- Fixes one side of a 4U computer case to a 19-inch rack; two per case, 6,000 a year.
- Datum: x outward from the body's side face, y forward from its front face, z from half height.
- Body: M4 threads in the side at y = -15, z = -51, 0 and 51.
- A handle's plastic plate, 3.4 thick, lies on the body's side from y = -27 to 0 and is held by this part. It may be opened up to 16 across round each thread. The screws must not lose their grip if the plastic creeps.
- Rack: M6 screws at x = 16.25, z = ±38.1 and ±50.8; front edge at x = 25.
- Behind the rack's face nothing may pass x = 8.7. Height at most 177.8.
- The handle stands in front of y = 0.2.
- Load: 110 N acting 175 behind the rack's face.
- The joint should also earth the case to the rack.

The load gives 110 x 0.175 = 19.3 N m. Shared over the four rack screws by height, the lower two pull 212 N together, 10.85 mm outside the leg. In 2 mm steel that is 39 MPa, averaged over the lower half of the flange; in 1 mm it would be 156 MPa. So it is a 2 mm DC01 angle.

The plastic plate must be held but not carry the clamp force. Three conical cups, 3.4 mm deep, reach through it to the body, and the M4 screws clamp there, steel on steel. The heads sink into the cups, so nothing passes the leg's outer face at x = 5.4.

The leg is 27 mm long, the plate's own length. The rack slots are 10 x 7 mm, to take up differences between racks. There are six; the inner four meet the rack's holes.

It is symmetrical about half height, so one progressive die serves both sides. After one bend it is powder coated, with cup floors and the backs of the slots left bare for earth.

The model, in CadQuery:

```python
"""Ear."""

import cadquery as cq

W = 430
H = 177
T = 1  # the case's sheet; the ear's is EAR_T
PLAY = 0.3  # between the case's overlapping sheets
SIDE = W / 2
OUTER = SIDE + PLAY + T  # from the middle of the case to the body's side face
MID = H / 2
RACK_W, RACK_PITCH, RACK_SLOT = 482.6, 465.1, (10, 7)  # EIA-310, M6
RACK_X = RACK_PITCH / 2 + 0.7
RACK_Z = [s * 50.8 + k * 12.7 for s in (-1, 1) for k in (-1, 0, 1)]  # EIA-310: the inner four meet the posts' holes
EAR_T, EAR_LEG, EAR_CORNER = 2, 27, 2
EAR_SCREW_Y, EAR_SCREW_Z = -15, (-51, 0, 51)
TONGUE = 3.4  # thickness of the handle's plastic plate
EAR_CUP = (9, TONGUE)  # sunk through the plastic plate, so that each screw clamps steel on steel
EAR_SCREW = (4, 0.7, 10, 8, 3.1)
CLEAR = 0.5  # a clearance hole over its screw

# On the leg's inner face, against the plastic plate: x runs along the ear's height, z points out of the sheet to the body
CUP_PLANE = cq.Plane(origin=(TONGUE, EAR_SCREW_Y, 0), xDir=(0, 0, 1), normal=(-1, 0, 0))
CUP_SEATS = [(z, 0) for z in EAR_SCREW_Z]

edge = RACK_W / 2 - OUTER
ear = (
    cq.Workplane("XY")
    .moveTo(TONGUE, -EAR_LEG)
    .lineTo(TONGUE, -2 * EAR_T)
    .tangentArcPoint((2 * EAR_T, 2 * EAR_T))
    .lineTo(edge, 0)
    .lineTo(edge, -EAR_T)
    .lineTo(TONGUE + 2 * EAR_T, -EAR_T)
    .tangentArcPoint((-EAR_T, -EAR_T))
    .lineTo(TONGUE + EAR_T, -EAR_LEG)
    .close()
    .extrude(MID, both=True)
    .edges("(|Y and >X) or (|X and <Y)")
    .fillet(EAR_CORNER)
)

slots = (
    cq.Workplane("XZ")
    .pushPoints([(RACK_X - OUTER, z) for z in RACK_Z])
    .slot2D(*RACK_SLOT)
    .extrude(EAR_T)
)
ear = ear.cut(slots)

width, height = EAR_CUP
cups = (
    cq.Workplane(CUP_PLANE)
    .pushPoints(CUP_SEATS)
    .circle(width / 2 + height)
    .extrude(height, taper=45)
)
ear = ear.union(cups).cut(cups.translate((EAR_T, 0, 0)))

holes = (
    cq.Workplane(CUP_PLANE)
    .pushPoints(CUP_SEATS)
    .circle((EAR_SCREW[0] + CLEAR) / 2)
    .extrude(TONGUE)
)
result = ear.cut(holes)
```
